A keyholder resets an emergency switch by unlatching its front cover and pulling it down 7 mm. Design the tool. Depths are from the mouth of a slot in the cover's bottom edge; widths are from the slot's centre.

- The slot is 18.6 × 2.3 mm, and its side ribs end 12.2 mm deep.
- Two sprung limbs, fixed to the base, start 6.1 mm deep with their outer sides at ±5.7 mm. Their barbs swell to ±7.7 mm at about 9 mm deep and must be squeezed inside ±6.4 mm.
- Free depth is 16.8 mm.
- The tool must grip the cover to draw it down, and let go at a pull of 10 to 25 N.
- It hangs on a key ring.
- It is used indoors, a few times a year, for the life of the switch.
- One goes with each switch: 100,000 a year.

Squeezing two barbs at once asks for a fork. I mould it in acetal, which is springy and slides well, as a flat piece 2 mm thick with a round 24 mm bow and a 6 mm hole for the ring.

The prongs' tips slant, starting outside the limbs and closing to ±5.8 mm. Each barb therefore moves 1.9 mm where 1.3 mm would free it. The bow stops on the cover with the tips about 16 mm deep, short of the end of the space.

Small hooks on the outside, 1 mm high, are squeezed 0.7 mm by the slot and spring out behind the ribs. The prongs are 2.2 mm wide at the root and 14 mm long to the hooks, so the strain is 1.5 × 2.2 × 0.7/14² = 1.2%, acceptable in acetal for brief use. The hooks' back faces slope at 45°, so they slip out under a firm pull: an estimated 15 to 19 N, to be tested.

The part in FreeCAD (millimetres):

```python
"""Key, drawn from the centre of its bow. It enters the slot along +y; fully in, the slot's mouth is at y = 7.6."""

import FreeCAD as App
import Part
from FreeCAD import Vector

PLAY = 0.2
LAND = 0.6  # the flat on the crest of a hook
KEY_W, KEY_T, KEY_REACH, KEY_FORK, KEY_BOW, KEY_HOLE = 18, 2, 23.5, (11.6, 17), 24, 6
KEY_HOOK = 1
KEY_HOOK_Y = 19.5

x, edge, root, tip, hook = KEY_FORK[0] / 2, KEY_W / 2, KEY_REACH - KEY_FORK[1], KEY_REACH, KEY_HOOK_Y + KEY_HOOK

# Turned so that the cylinder's seam falls in the gap
bow = Part.makeCylinder(KEY_BOW / 2, KEY_T).rotated(Vector(0, 0, 0), Vector(0, 0, 1), 90)
gap = Part.makeBox(KEY_FORK[0] + 2, KEY_BOW, KEY_T, Vector(-KEY_FORK[0] / 2 - 1, root, 0))

# The prongs' slanted tips squeeze the barbs together, and the bow stops on the front
# Their hooks click over the front's guide ribs, draw it down, and let go at about 15 N
points = [(edge, root), (edge, KEY_HOOK_Y), (edge + KEY_HOOK, hook), (edge + KEY_HOOK, hook + LAND), (edge - PLAY, tip),
          (x + 1.2, tip), (x, tip - 2.5), (x, tip - 8), (x + 1, tip - 12), (x + 1, root)]
outline = Part.makePolygon([Vector(px, py, 0) for px, py in points + points[:1]])
prong = Part.Face(outline).extrude(Vector(0, 0, KEY_T))

key = bow.cut(gap).multiFuse([prong, prong.mirror(Vector(0, 0, 0), Vector(1, 0, 0))]).removeSplitter()
upright = [e for e in key.Edges if abs(e.tangentAt(e.FirstParameter).z) > 0.99]
key = key.makeFillet(
    0.6, [e for e in upright if 1 < e.CenterOfMass.y < KEY_BOW / 2 or e.CenterOfMass.y > tip - 1]
)
key = key.cut(Part.makeCylinder(KEY_HOLE / 2, KEY_T))

result = key
Part.show(result)
```
